A clear cabinet, built 1,000 times a year, needs its rear closed airtight and its box held square; the same panel stops the shelves as they are pushed in. It lies on the acrylic rear edges of two sides, a floor and a top, each 9.5 mm wide, which together measure 304.8 wide and 457.2 high with upper corners of 10 mm radius. From the middle of the underside, those edges have M2.5 threads at x = ±147.65, z = 25.4 to 431.8 every 101.6 mm, and at x = 0 and ±101.6, z = 4.75 and 452.45, for M2.5 × 14 cap screws with heads 4.5 across and 2.5 high; nothing may stand proud behind, and the range is -20 to 50 °C.

The neighbours fix the outline and the hole pattern; what remains is the material, the thickness and the seats for the heads.

Acrylic keeps the rear clear, takes solvent cement and shrinks at the same rate as the edges it lies on. The panel is routed from 9.5 mm cast sheet and annealed at 80 °C after drilling.

Each of the sixteen holes has a flat counterbore, 5.5 mm wide and 2.6 deep, so the 2.5 mm head ends just below the surface. A conical seat would wedge the acrylic and start cracks. Under the head 6.9 mm of sheet remains, and the screw then reaches 7.1 mm into the edge, nearly three diameters. The 2.9 mm clearance holes let the panel settle on its cement before the screws go in.

The model, in FreeCAD:

```python
"""Back, seen from behind: y is the height, the brief's z, and z runs outward from the cemented face."""

import math

import FreeCAD as App
import Part
from FreeCAD import Vector

HEIGHT, WIDTH, WALL = 457.2, 304.8, 9.5
CORNER_R = 10  # follows the upper corners of the sides
M25_CLEAR = 2.9
SINK_D, SINK_DEPTH = 5.5, 2.6  # DIN 974-1: a flat seat for the flush heads, which cannot wedge the acrylic
BACK_PITCH = 101.6
BACK_SIDE_SCREWS = {s: [(s * (WIDTH - WALL) / 2, HEIGHT / 2 + BACK_PITCH * i) for i in range(-2, 3)] for s in (-1, 1)}
BACK_TOP_SCREWS = [(BACK_PITCH * i, HEIGHT - WALL / 2) for i in (-1, 0, 1)]
BACK_FLOOR_SCREWS = [(BACK_PITCH * i, WALL / 2) for i in (-1, 0, 1)]
BACK_SCREWS = BACK_SIDE_SCREWS[-1] + BACK_SIDE_SCREWS[1] + BACK_TOP_SCREWS + BACK_FLOOR_SCREWS


def arch(width, height, radius):
    """An outline that is square below and rounded above."""
    x, y = width / 2, height
    inset = radius * (1 - math.sqrt(0.5))
    edges = [
        Part.LineSegment(Vector(-x, 0, 0), Vector(x, 0, 0)),
        Part.LineSegment(Vector(x, 0, 0), Vector(x, y - radius, 0)),
        Part.Arc(Vector(x, y - radius, 0), Vector(x - inset, y - inset, 0), Vector(x - radius, y, 0)),
        Part.LineSegment(Vector(x - radius, y, 0), Vector(-x + radius, y, 0)),
        Part.Arc(Vector(-x + radius, y, 0), Vector(-x + inset, y - inset, 0), Vector(-x, y - radius, 0)),
        Part.LineSegment(Vector(-x, y - radius, 0), Vector(-x, 0, 0)),
    ]
    return Part.Face(Part.Wire([e.toShape() for e in edges]))


def sunk_hole(x, y):
    hole = Part.makeCylinder(M25_CLEAR / 2, WALL, Vector(x, y, 0))
    seat = Part.makeCylinder(SINK_D / 2, SINK_DEPTH, Vector(x, y, WALL - SINK_DEPTH))
    return hole.fuse(seat)


back = arch(WIDTH, HEIGHT, CORNER_R).extrude(Vector(0, 0, WALL))
back = back.cut([sunk_hole(x, y) for x, y in BACK_SCREWS])

result = back
Part.show(result)
```
